A sludge-cleaning crawler runs on two rubber tracks. This wheel drives one of them, and works buried in sand and sewage.

- Track: 72 mm pitch, measured at its cords, 10.6 mm outside its inner face. Between its steel inserts are pockets 26 mm across, 38 mm along and 17 mm deep, open at the bottom so that mud can leave.
- Guide horns on the track leave a 28 mm lane for the wheel.
- Hub: a 60 mm spigot and a 115 mm flange with six M10 threads on a 92 mm circle.
- Torque: 300 N m steady, 400 N m peak, both ways, at 21 rpm.
- The track wraps half the wheel. Mud must not pack between the two.
- It wears out and has to be changed without pulling the hub.
- 80 a year, plus spares.

Sand wears this part long before torque breaks it. At 400 N m the track pulls 3.5 kN. Even at the tip of one tooth that bends the root with only 24 MPa. So the choice is 20 mm wear plate at 450 HB, laser-cut to its finished outline, then drilled and painted. Nothing has to be milled on the hard flanks.

Ten teeth at 72 mm pitch put the cords at 114.6 mm radius. Less 10.6 mm, the track lies on a 104 mm radius. The teeth stand 16 mm above it in pockets 17 mm deep. They taper to 12 mm at the tip, so they enter and leave freely, and push mud out through the open pocket. In the 28 mm lane the plate has 4 mm on each side.

Five 30 mm holes let mud through the web. The bore is 60.4 mm and slips over the spigot; six screws release the worn wheel.

The part in CadQuery (millimetres):

```python
"""Sprocket."""

import cadquery as cq

SPROCKET_R = 104
TEETH = 10
TOOTH_H = 16
SPROCKET_T = 20
SPROCKET_BOLTS = 92
CLEAR = {3: 3.4, 4: 4.5, 5: 5.5, 6: 6.6, 8: 9, 10: 11, 12: 13.5, 16: 17.5}

tooth = (
    cq.Workplane("XY")
    .polyline([
        (SPROCKET_R - 4, -15),
        (SPROCKET_R + TOOTH_H, -6),
        (SPROCKET_R + TOOTH_H, 6),
        (SPROCKET_R - 4, 15),
    ])
    .close()
    .extrude(SPROCKET_T)
    .edges("|Z")
    .edges(">X")
    .fillet(4)
)

part = cq.Workplane("XY").circle(SPROCKET_R).extrude(SPROCKET_T)
for k in range(TEETH):
    part = part.union(tooth.rotate((0, 0, 0), (0, 0, 1), 360 * k / TEETH))

part = (
    part.faces(">Z")
    .workplane(origin=(0, 0, 0))
    .tag("top")
    .hole(2 * 30.2)
    .workplaneFromTagged("top")
    .polarArray(SPROCKET_BOLTS / 2, 30, 360, 6)
    .hole(CLEAR[10])
    .workplaneFromTagged("top")
    .polarArray(156 / 2, 0, 360, 5)
    .hole(30)
)

result = part
```
